Parents open this door on a toy robot's back to change three AAA cells; children must not. With y rearward and z up, the cells lie along x at y = 27.8, z = 11.6, 22.4 and 33.2, each up to 10.5 mm thick. The bay's mouth, at y = 33.4, is 49.2 mm wide and runs from z = 6.2 to 38.6. The robot's back is flush at y = 35.4. The 2 mm wall below the mouth has four windows, 6.4 mm wide at x = ±9.5 and ±18, open from y = 31.9 to 33.35. An M2 brass insert sits at x = 0, z = 44.3, in a boss whose face is at y = 32.4, with a recess 4.7 mm across and 0.5 mm deep over the insert; its screw, with a 4 mm head, has to stay with the door. In a 0.9 m fall the 34.5 g of cells strike the door from inside. Make 100,000 a year.

One tool-operated screw keeps children out, and toes at the other end make do without a second. The plate is 2 mm ABS, from the bay's mouth to the flush back. It is 50.8 mm wide and so rests on the mouth's edge.

Four toes, 6 mm wide and 1.2 mm thick, pass right through the 2 mm wall. Their inner faces taper by 0.4 mm, so the door can tilt in and out. In a fall the cells bow the plate and draw the toes upward. Full-length toes leave the most overlap, and gussets in the corner beside the lowest cell stiffen their roots. A rib, 1.2 x 1.6 mm, stiffens the top edge in the corner that the upper cell leaves.

A wide tab carries the screw. Its cup reaches down to the boss, with a 1.5 mm floor and a 4.4 mm recess that sinks nearly all of the head. The floor's 2.4 mm hole is smaller than the head, so a washer on the thread behind keeps the screw captive. Four shallow grooves give a thumb some grip.

The model, in FreeCAD:

```python
"""Battery cover."""

import math
import FreeCAD as App
import Part
from FreeCAD import Vector

DRAFT = 0.6
CLEAR = 2.4
CELL_L = 44.3
CELL_PITCH = 10.8
CELL_Z = 22.4
BAY_MOUTH = 33.4
BAY_WALL = 2
COVER_T = 2
BAY_H = 3 * CELL_PITCH
BAY_LOW = CELL_Z - BAY_H / 2
COVER_X = 25.4
COVER_LAP = 0.8
COVER_SCREW_Z, COVER_TAB_X, COVER_TAB_R, COVER_RIB = 44.3, 12, 3.6, (1.2, 1.6)
TOES_X, TOE_W, TOE_T, TOE_L, TOE_TAPER, TOE_GUSSET = (9.5, 18), 6, 1.2, BAY_WALL, 0.4, 3  # the toes pass right through the wall, and taper so that they can tilt in it
COVER_SEAT, COVER_FLOOR, COVER_CUP_D = 32.4, 1.5, 6.8  # the screw's head lies sunk in a cup


def tan(degrees):
    return math.tan(math.radians(degrees))


def line(a, b):
    return Part.LineSegment(a, b).toShape()


def arc(a, b, c):
    return Part.Arc(a, b, c).toShape()


def pad(x0, x1, z0, z1, y0, y1, draft=DRAFT):
    """A rectangle in x and z, drawn from y0 to y1 and narrowing on its way."""
    wires = []
    for y, inset in ((y0, 0), (y1, abs(y1 - y0) * tan(draft))):
        a, b, c, d = x0 + inset, x1 - inset, z0 + inset, z1 - inset
        wires.append(Part.makePolygon([Vector(a, y, c), Vector(b, y, c), Vector(b, y, d), Vector(a, y, d), Vector(a, y, c)]))
    return Part.makeLoft(wires, True, True)


def post(x, z, y0, y1, d):
    return Part.makeCylinder(d / 2, y1 - y0, Vector(x, y0, z), Vector(0, 1, 0))


def slot(z, length, width, y, depth):
    """A slot along x, sunk from y."""
    r = width / 2
    x = length / 2 - r
    wire = Part.Wire([
        line(Vector(-x, y, z - r), Vector(x, y, z - r)),
        arc(Vector(x, y, z - r), Vector(x + r, y, z), Vector(x, y, z + r)),
        line(Vector(x, y, z + r), Vector(-x, y, z + r)),
        arc(Vector(-x, y, z + r), Vector(-x - r, y, z), Vector(-x, y, z - r)),
    ])
    return Part.Face(wire).extrude(Vector(0, -depth, 0))


def cover_outline():
    """The battery cover with the wide tab that carries its screw."""
    low, top = BAY_LOW + 0.1, BAY_LOW + BAY_H + COVER_LAP
    corner, blend = 1, 4
    up = Vector(0, 0, 1)
    screw = Vector(0, 0, COVER_SCREW_Z)
    foot = Vector(COVER_TAB_X - COVER_TAB_R / 2, 0, top - COVER_TAB_R)

    # the tab's sloping side, and the fillet between it and the top edge
    slope = foot - screw
    normal = Vector(-slope.z, 0, slope.x)
    normal.normalize()
    middle = normal + up
    middle.normalize()
    z = top + blend
    centre = Vector((COVER_TAB_R + blend - (z - COVER_SCREW_Z) * normal.z) / normal.x, 0, z)
    shoulder = screw + normal * COVER_TAB_R

    x, k = COVER_X - corner, corner * math.sqrt(0.5)
    right = [
        arc(Vector(x, 0, low), Vector(x + k, 0, low + corner - k), Vector(COVER_X, 0, low + corner)),
        line(Vector(COVER_X, 0, low + corner), Vector(COVER_X, 0, top - corner)),
        arc(Vector(COVER_X, 0, top - corner), Vector(x + k, 0, top - corner + k), Vector(x, 0, top)),
        line(Vector(x, 0, top), centre - up * blend),
        arc(centre - up * blend, centre - middle * blend, centre - normal * blend),
        line(centre - normal * blend, shoulder),
    ]
    left = [edge.mirror(Vector(0, 0, 0), Vector(1, 0, 0)) for edge in reversed(right)]
    tip = arc(shoulder, screw + up * COVER_TAB_R, Vector(-shoulder.x, 0, shoulder.z))
    bottom = line(Vector(-x, 0, low), Vector(x, 0, low))
    return Part.Face(Part.Wire(right + [tip] + left + [bottom]))


top, low, toe_y = BAY_LOW + BAY_H, BAY_LOW + 0.1, BAY_MOUTH - TOE_T - 0.15

plate = cover_outline().translated(Vector(0, BAY_MOUTH, 0)).extrude(Vector(0, COVER_T, 0))
rib = pad(-CELL_L / 2 + 1, CELL_L / 2 - 1, top - 0.4 - COVER_RIB[0], top - 0.4, BAY_MOUTH, BAY_MOUTH - COVER_RIB[1])  # stiffens the top edge
cup = post(0, COVER_SCREW_Z, COVER_SEAT, BAY_MOUTH, COVER_CUP_D)

# toes, with gussets in the corner that the lowest cell leaves
profile = [(toe_y + TOE_TAPER, BAY_LOW - TOE_L), (toe_y + TOE_T - 0.25, BAY_LOW - TOE_L), (toe_y + TOE_T, BAY_LOW - TOE_L + 0.25), (toe_y + TOE_T, low), (BAY_MOUTH, low),
           (BAY_MOUTH, low + TOE_GUSSET), (toe_y, low + 1), (toe_y, low)]
toe = Part.Face(Part.makePolygon([Vector(-TOE_W / 2, y, z) for y, z in profile + profile[:1]])).extrude(Vector(TOE_W, 0, 0))
toes = [toe.translated(Vector(side * x, 0, 0)) for x in TOES_X for side in (1, -1)]

cover = plate.multiFuse([rib, cup] + toes).removeSplitter()

screw_holes = [
    post(0, COVER_SCREW_Z, COVER_SEAT + COVER_FLOOR, BAY_MOUTH + COVER_T, 4.4),
    post(0, COVER_SCREW_Z, COVER_SEAT, BAY_MOUTH + 1, CLEAR),
]
# thumb grip
grip = [slot(top - 7 + (i - 1.5) * 2.4, 16, 1.1, BAY_MOUTH + COVER_T, 0.35) for i in range(4)]
for tool in screw_holes + grip:
    cover = cover.cut(tool)

result = cover.removeSplitter()
Part.show(result)
```
